Small gearmotors in a floor robot, with 0.2 N m peak and a 3 mm D-shaft (2.5 mm over the flat) reaching 10 mm from their face, need a crank: two lift the mop pads, and a third swings a pad's arm inward. For lifting, the crank works under a flange of 11 mm radius whose upright axis is 23 mm from the motor's face; the flange's underside is level with the shaft when the pad is down, must rise 10 mm against 6 N and stay up unpowered, and must be free to sink 2.2 mm, while two blocks 8 to 10.4 mm from the motor's face, 5.75 mm either side of the shaft and 7.9 mm below it, limit the turn. The arm pivots 16.0 mm from its crank's shaft, swings 56° and pushes back with 18 N at 10.8 to 15 mm from the motor's face, on a flank 2.5 mm off the line through its pivot; 180,000 a year.

One crank can do both jobs. To end the arm's 56° swing on dead centre, the radius must be 16.0 × sin 28° = 7.5 mm. The same radius lifts the flange 10 mm when the crank turns from 20° below level to just past the top, where the load holds it against its stop without current. Lifting takes 6 × 7.5 = 45 N mm.

The pin is 5 mm thick, to suit the arm's flank, and ends 17 mm from the motor, so it reaches 2 to 5 mm under the flange as it turns. The arm's 18 N acts 2.5 mm from the web and bends the hollow pin with about 4 MPa.

A second arm stands 123° from the first. The first meets one block at 40° below level; the second meets the other when the pin is 7° past the top. So two equal blocks serve both ends.

It is moulded in glass-filled PA6 and pressed on the shaft by a 2.96 mm D-hole. The pin is cored to avoid a sink mark.

The model, in CadQuery:

```python
"""Lift crank. z runs from the motor's face along its shaft. The second arm stops the crank at the top of the lift. The motor that swings a pad's arm has the same crank."""

from math import acos, cos, degrees, radians, sin, sqrt
import cadquery as cq

DRAFT = 0.5


def polar(r, angle, about=(0, 0)):
    return about[0] + r * cos(radians(angle)), about[1] + r * sin(radians(angle))


CRANK_R = 7.5
CRANK_PIN = 5
CRANK_DOWN, CRANK_UP = 40, 97  # its stops: below level, where the pad floats, and past top centre


def arm(angle, hub_r=3.6, tip_r=3):
    """A band laid round the hub and the arm's tip, turned to its angle about the shaft."""
    tip = (CRANK_R, 0)
    normal = degrees(acos((hub_r - tip_r) / CRANK_R))
    return (
        cq.Workplane("XY", origin=(0, 0, 8))
        .moveTo(*polar(hub_r, normal))
        .threePointArc((-hub_r, 0), polar(hub_r, -normal))
        .lineTo(*polar(tip_r, -normal, tip))
        .threePointArc((CRANK_R + tip_r, 0), polar(tip_r, normal, tip))
        .close()
        .extrude(2.4)
        .rotate((0, 0, 0), (0, 0, 1), angle)
    )


def d_bore(d, over_flat, z0, z1):
    flat = over_flat - d / 2
    half = sqrt((d / 2) ** 2 - flat**2)
    return (
        cq.Workplane("XY", origin=(0, 0, z0))
        .moveTo(-half, flat)
        .threePointArc((0, -d / 2), (half, flat))
        .close()
        .extrude(z1 - z0)
    )


hub = cq.Workplane("XY", origin=(0, 0, 8)).circle(6.6 / 2).extrude(3.6 - 8, taper=DRAFT)
pin = (
    cq.Workplane("XY", origin=(CRANK_R, 0, 10.4))
    .circle(CRANK_PIN / 2)
    .extrude(17 - 10.4)
    .faces(">Z")
    .edges()
    .fillet(0.5)
)
pin_core = cq.Workplane("XY", origin=(CRANK_R, 0, 8)).circle(2 / 2).extrude(15.5 - 8, taper=DRAFT)

result = (
    hub.union(arm(0))
    .union(arm(180 + CRANK_DOWN - CRANK_UP))
    .union(pin)
    .cut(pin_core)
    .cut(d_bore(2.96, 2.47, 3, 10.4))
)
```
